What a sailor holds when cranking a winch: an upright handle that turns around a fixed 14 mm spindle. We make 20,000 a year. Heights are from its lower end, which runs 1.5 mm above the crank arm.
- It suits a gloved hand, with at least 90 mm to hold and nowhere thicker than 45 mm. The hand must not slide down onto the arm.
- It carries two pressed-in bearing cups. The lower is 30.6 mm across from 0 to +4.25, then bevelled 45 degrees to its back at +6.7. The upper is 24.4 mm across from +99.15 to +103.4, bevelled the same way down to +96.7. Each needs 0.1 mm of interference and support behind its bevel.
- A fixed cap, 23.2 mm across, starts at +105. The grip shifts sideways by up to 0.3 mm and must not touch it.
- Side load 500 N at +50.
- Sun, salt water and wet hands.

Glass-filled polypropylene, in a UV-stabilised grade, does not swell in water, so the cup seats keep their size; nylon would grow. At this volume it is moulded.

The outside is a barrel 107 mm tall, 35 mm across at the belly and 27 mm at the top, with a 37.5 mm bead at the foot that stops the hand. The bead's round edge also gives the split mould a place to end.

It is a shell, cored from the foot by a long core that starts at 27.2 mm and narrows upward with 0.6 degrees of draft. The wall at the belly is about 4.4 mm, and 500 N bends it with only about 4 MPa. Each end has a seat, 30.5 and 24.3 mm, with a 45 degree bevel behind it that takes the thrust. Above the upper seat the mouth opens to 24.5 mm, which lets the cup in and leaves about 0.6 mm round the cap.

CAD program (CadQuery, mm):

```python
"""Grip."""

import cadquery as cq

BORE_DRAFT = 0.6
DRIVE_L = 22
PLATE_T = 2
LOCK_PLAY = 0.5  # along the shaft
RIVET_H = 1.2
DRIVE_Z = RIVET_H + PLATE_T + LOCK_PLAY
SEAT_Z = DRIVE_Z + DRIVE_L  # rests on the winch top
BOSS_RISE = 15
BOSS_H = 16
BOSS_Z = SEAT_Z + BOSS_RISE
BOSS_TOP = BOSS_Z + BOSS_H
GRIP_H, BELLY_D, BELLY_UP, TOP_D, NECK_D = 107, 35, 50, 27, 30  # its fine grain is left to the mould's finish
BEAD_D, BEAD_H, NECK_R, RIM_R = 37.5, 6, 2.5, 0.5
CAP_SUNK = 2
SIDE_PLAY, END_PLAY, FOOT_GAP = 0.3, 0.4, 1.5
RACE_BACK = 4.1
LOWER_CUP_D, UPPER_CUP_D, CUP_TIGHT, CUP_BEVEL = 30.5, 24.3, 0.1, 2.4  # cups and seats are gauged to +-0.05
CORE_D, CORE_TIP_D = 27.2, 22
MOUTH = RACE_BACK - FOOT_GAP
GRIP_Z = BOSS_TOP + FOOT_GAP
CAP_Z = GRIP_Z + GRIP_H - CAP_SUNK
UPPER_Z = CAP_Z - RACE_BACK - (END_PLAY - SIDE_PLAY)
LOWER_SEAT, UPPER_SEAT = MOUTH + RACE_BACK - CUP_BEVEL, UPPER_Z - GRIP_Z - RACE_BACK + CUP_BEVEL
CORE_L = UPPER_SEAT - (UPPER_CUP_D - CORE_TIP_D) / 2

bead = ((BEAD_D - BEAD_H) / 2, BEAD_H / 2)
neck, top = (NECK_D / 2, BEAD_H / 2), (TOP_D / 2, GRIP_H)
barrel = (
    cq.Sketch()
    .arc(neck, (BELLY_D / 2, BELLY_UP), top)
    .segment((0, GRIP_H))
    .segment((0, 0))
    .segment((bead[0], 0))
    .close()
    .assemble()
    .push([bead])
    .circle(BEAD_H / 2)
    .reset()
    .clean()
    .vertices(cq.selectors.NearestToPointSelector((NECK_D / 2, BEAD_H, 0)))
    .fillet(NECK_R)
    .reset()
)
grip = cq.Workplane("XZ").placeSketch(barrel).revolve(360, (0, 0, 0), (0, 1, 0))

# Cored from the foot, with a bevelled seat for a race cup in each end
lower, upper = LOWER_CUP_D / 2, UPPER_CUP_D / 2
core = (
    cq.Workplane("XZ")
    .moveTo(CORE_D / 2, LOWER_SEAT + lower - CORE_D / 2)
    .polarLine(BELLY_UP, 90 + BORE_DRAFT)
    .tangentArcPoint((CORE_TIP_D / 2, CORE_L), relative=False)
    .lineTo(upper, UPPER_SEAT)
    .lineTo(upper, UPPER_Z - GRIP_Z + MOUTH)
    .lineTo(upper + CUP_TIGHT, GRIP_H)
    .lineTo(0, GRIP_H)
    .lineTo(0, 0)
    .lineTo(lower, 0)
    .lineTo(lower, LOWER_SEAT)
    .close()
    .revolve(360, (0, 0, 0), (0, 1, 0))
)
grip = grip.cut(core)
grip = grip.faces(">Z").edges(cq.selectors.RadiusNthSelector(-1)).fillet(RIM_R)

result = grip
```
